Between squeezes a caulking gun must keep its rod from sliding back, until the user's thumb frees it. This piece does both. Heights are from the rod's axis.

- Rod: 7 mm smooth steel, free to move forward at any time.
- A tab on the handle has a slot 3.8 × 12.6 mm, 27.6 mm up, in 1.2 mm sheet. The slot's rear edge takes the load.
- A spring round the rod, 11.5 mm across, pushes the piece rearward with 10 N.
- A sleeve, 8.5 mm across, stops it square to the rod when pressed.
- The thumb presses from behind, below the rod, with at most 20 N when unloaded.
- Held thrust: 600 N normally, 1,000 N at worst. Friction about 0.15.
- Damp, dirty sites. Make 300,000 a year.

The slot gives a fulcrum above the rod, so a strip hung there can grip by tilting. At 3 mm thick with a 7.25 mm hole, it bites when it leans 4.4°. It locks if held beyond 3/(2 × 0.15) = 10 mm, and the tab is at 27.6 mm. A rod moving forward drags it toward square and slips through.

At the hole the strip is 22 mm wide, which leaves 14.75 mm beside it. At 600 N it sees 600 × 27.6/22.1 = 750 MPa, and at 1,000 N about 1,250, just under the 1,300 of C45 hardened to 45 HRC.

The head narrows to 12 mm for the slot and rises 34.5 mm above the hole, so it stays hooked in.

The lower end is bent back 23° and rounded for the thumb. The bend starts 6.5 mm below the hole's centre, clear of its edge, and is made before hardening. Zinc plating keeps off rust. Steel this hard takes up hydrogen in the plating bath and can crack later under load, so the pieces are baked overnight at 200 °C straight after plating, which leaves them their hardness.

CAD program (CadQuery, mm):

```python
"""Release lever. Its rear face lies on x = 0, and the thumb end is bent back."""

import cadquery as cq

LEVER_T = 3
LEVER_TOP = 34.5
THUMB_ANGLE = 23
THUMB_L = 19
LEVER_KNEE, LEVER_BEND = 6.5, 6
LEVER_W, LEVER_HEAD_W, THUMB_W, LEVER_HOLE = 22, 12, 12, 7.25
THUMB_R, THUMB_TAPER = 6, 17
SIDE_R, HEAD_R = 10, 1.5
LEVER_SIDE = [(LEVER_W / 2, 7), (LEVER_HEAD_W / 2, 24), (LEVER_HEAD_W / 2, LEVER_TOP)]

# The flat lever, from its head to the round thumb end
length = LEVER_KNEE + THUMB_L
side = [(THUMB_W / 2, -length), (LEVER_W / 2, THUMB_TAPER - length), *LEVER_SIDE]
flat = (
    cq.Workplane("YZ")
    .polyline(side + [(-x, y) for x, y in reversed(side)])
    .close()
    .extrude(-LEVER_T)
    .edges("|X exc (<Z or >Z)")
    .fillet(SIDE_R)
    .edges("|X and <Z")
    .fillet(THUMB_R)
    .edges("|X and >Z")
    .fillet(HEAD_R)
    .faces(">X")
    .workplane(origin=(0, 0, 0))
    .hole(LEVER_HOLE)
)

# The lever is parted at the knee, and the thumb end swings back around the bend
knee = cq.Workplane("XY", origin=(0, 0, -LEVER_KNEE))
head = flat.copyWorkplane(knee).split(keepTop=True)
thumb = (
    flat.copyWorkplane(knee)
    .split(keepBottom=True)
    .rotate((LEVER_BEND, 0, -LEVER_KNEE), (LEVER_BEND, -1, -LEVER_KNEE), THUMB_ANGLE)
)
bend = (
    cq.Workplane("XY", origin=(0, 0, -LEVER_KNEE))
    .moveTo(-LEVER_T / 2, 0)
    .rect(LEVER_T, LEVER_W)
    .revolve(THUMB_ANGLE, (LEVER_BEND, 0, 0), (LEVER_BEND, -1, 0))
)

result = head.union(bend).union(thumb)
```
